- The lower end cap of an upright air cylinder; it also stands the cylinder on a sheet chassis.
- Datum: the chassis top is z = 0, with x and y from the bore's axis.
- Barrel: bore 55, outside 60, lower end at z 10; it needs centring and an air-tight joint.
- Piston: at the end of its stroke its underside is at z 15. A hub, 46 mm across, hangs 10.5 mm below that.
- Four M5 tie bolts at ±24, ±27 are put in from below; their heads may not stand below z = 0.
- Chassis: 2 mm sheet, which can be drilled to suit.
- A housing wall stands 30.5 mm from the axis on one side. The air line comes from the front.
- Pressure: 6.9 bar at worst.
- Number: 300 a year.

At 6.9 bar the gas pushes the cap down with 0.69 × 2,376 mm² = 1,639 N, or 410 N a tie bolt. A 10 mm plate of 6061-T6 takes that and still has room for 5.1 mm deep counterbores that hide the bolt heads.

The plate is 60 mm wide, 0.5 mm clear of the wall, and 72 mm deep, so that the bolts pass outside the barrel. A spigot 5 mm high and 54.9 mm across centres the barrel and carries an O-ring. Its top is the piston's stop.

The hub needs a pocket, 48 mm across and 11 mm deep, which leaves a 4 mm floor. The M5 air port in the front edge opens straight into this pocket, so air gets under the piston even when it rests on its stop.

Two M4 threads, diagonal and outside the barrel, hold the foot to the chassis. It is milled in three setups and anodised.

The model, in CadQuery:

```python
"""Cylinder foot."""

from math import radians, tan
import cadquery as cq

BARREL_D = 60
CAP_W = 72
CAP_T = 10
CAP_R = 4
SPIGOT_D, SPIGOT_H, SPIGOT_ROOT, SPIGOT_GROOVE = 54.9, 5, 52.7, 2
HUB_ROOM = (48, 11)
TIES = [(x, y) for x in (-24, 24) for y in (-27, 27)]
TIE_CBORE, FOOT_SCREWS = (9.5, 5.1), ((13, 31), (-13, -31))
PORT = (5.5, 14)
THREADS = {"M3": (3, 0.5, 2.5, 3.4), "M4": (4, 0.7, 3.3, 4.5), "M5": (5, 0.8, 4.2, 5.5), "M6": (6, 1, 5, 6.6), "M8x1": (8, 1, 7, 9), "1/4-20": (6.35, 1.27, 5.1, 6.8), "G1/8": (9.728, 0.907, 8.8, 10)}


def turned(*profile):
    """A solid of revolution about z from (radius, z) corners."""
    return cq.Workplane("XZ").polyline(profile).close().revolve(360, (0, 0, 0), (0, 1, 0))


def tapped(size, thread, depth):
    """A blind tapped hole, from z = 0 down."""
    major, _, core, _ = THREADS[size]
    return turned((0, 0), (0, -depth - core / 2 / tan(radians(59))), (core / 2, -depth), (core / 2, -thread), (major / 2, -thread), (major / 2, 0))


def clear(size):
    """Diameter of a screw's clearance hole."""
    return THREADS[size][3]


def spigot():
    """Centres a barrel and carries its O-ring; it stands on z = 0."""
    r, root, land = SPIGOT_D / 2, SPIGOT_ROOT / 2, (SPIGOT_H - SPIGOT_GROOVE) / 2
    return turned((0, 0), (r, 0), (r, land), (root, land), (root, SPIGOT_H - land), (r, SPIGOT_H - land), (r, SPIGOT_H - 0.5), (r - 0.5, SPIGOT_H), (0, SPIGOT_H))


port = tapped("M5", *PORT).rotate((0, 0, 0), (1, 0, 0), 90).translate((0, -CAP_W / 2, CAP_T / 2))

result = (
    cq.Workplane("XY")
    .rect(BARREL_D, CAP_W)
    .extrude(CAP_T)
    .edges("|Z")
    .fillet(CAP_R)
    .union(spigot().translate((0, 0, CAP_T)))
    .faces("<Z")
    .workplane(origin=(0, 0, 0))
    .pushPoints(TIES)
    .cboreHole(clear("M5"), *TIE_CBORE)
    .copyWorkplane(cq.Workplane("XY", origin=(0, 0, CAP_T)))
    .pushPoints(FOOT_SCREWS)
    .hole(THREADS["M4"][0])
    .copyWorkplane(cq.Workplane("XY", origin=(0, 0, CAP_T + SPIGOT_H)))
    .hole(*HUB_ROOM)
    .cut(port)
)
```
